I need the seal between a vacuum drying chamber and the flat aluminium plate that closes it. It sits in a groove in the chamber's steel flange. The groove's centreline is a rectangle of 836 x 336 mm with 30 mm corner radii.

From the flange's face, the groove is 14 mm wide for the first 2.4 mm, then widens evenly to 17 mm at its floor, 5 mm down. At the corners it is 17 mm wide all the way.

Springs first press the plate on the seal with 400 N in all, at 1.5 mm from the flange. That contact must be tight enough for the pump to take hold. The atmosphere then presses with 28 kN until the plate lands on the flange.

It runs at up to 200 °C with solvent vapour. Operators change it yearly by hand. 450 a year, plus spares.

The seal must close under a light spring force and then survive a heavy one. Silicone stands the heat, and pressed in one piece it has no joint.

The foot is 17.5 mm wide at the floor and 14.5 mm at its top, 0.25 mm over the groove on each side. It holds without glue and still pulls out by hand.

The bead on it stands 6.5 mm above the floor, tapering from 6 to 3 mm. When the plate lands, this height is squeezed by 1.5 / 6.5 = 23%. The metal stop sets that, so 28 kN can't crush it.

400 N over a 2.29 m line is only 0.17 N/mm, too little to squeeze a bead. A thin lip therefore rises 1 mm above it and leans outward. The springs lay it down, then outside air presses it on the plate.

Its 63 mm² section leaves 15% of the groove for swelling in the heat.

The model, in CadQuery:

```python
"""Door gasket. One piece, drawn free, from y = 0 at the groove's floor. The springs lay its outward lip down, so that the pump can take hold;
the atmosphere then squeezes the bead until the plate lands on the flange."""

import cadquery as cq

ROOM_W = 800
ROOM_H = 300
ROOM_R = 12
GROOVE_LAND = 11
GROOVE_W = 14
DOVETAIL = 1.5
GASKET_H, GASKET_FOOT, GASKET_ROOT, GASKET_TIP, GASKET_GRIP = 6.5, 2.6, 6, 3, 0.25  # squeezed 23 %, it fills 83 % of its groove
LIP_H, LIP_REACH, LIP_ROOT, LIP_TIP = 7.5, 4.5, 1.3, 0.5


def rounded(w, h, r):
    return cq.Sketch().rect(w, h).vertices().fillet(r)


def mouth(grow):
    return rounded(ROOM_W + 2 * grow, ROOM_H + 2 * grow, ROOM_R + grow)


middle, root, tip, foot = GROOVE_LAND + GROOVE_W / 2, GASKET_ROOT / 2, GASKET_TIP / 2, GROOVE_W / 2 + GASKET_GRIP


def flank(*points):
    sections = [mouth(middle + out).moved(cq.Location((0, 0, h))) for out, h in points]
    return cq.Workplane("XZ").placeSketch(*sections).loft(ruled=True)


result = (
    flank((foot + DOVETAIL, 0), (foot, GASKET_FOOT))
    .union(flank((root, GASKET_FOOT), (tip + LIP_TIP, GASKET_H - LIP_ROOT), (LIP_REACH + LIP_TIP, LIP_H - LIP_TIP), (LIP_REACH + LIP_TIP, LIP_H)))
    .cut(flank((-foot - DOVETAIL, 0), (-foot, GASKET_FOOT)))
    .cut(flank((-root, GASKET_FOOT), (-tip, GASKET_H)))
    .cut(flank((tip, GASKET_H), (LIP_REACH, LIP_H)))
)
```
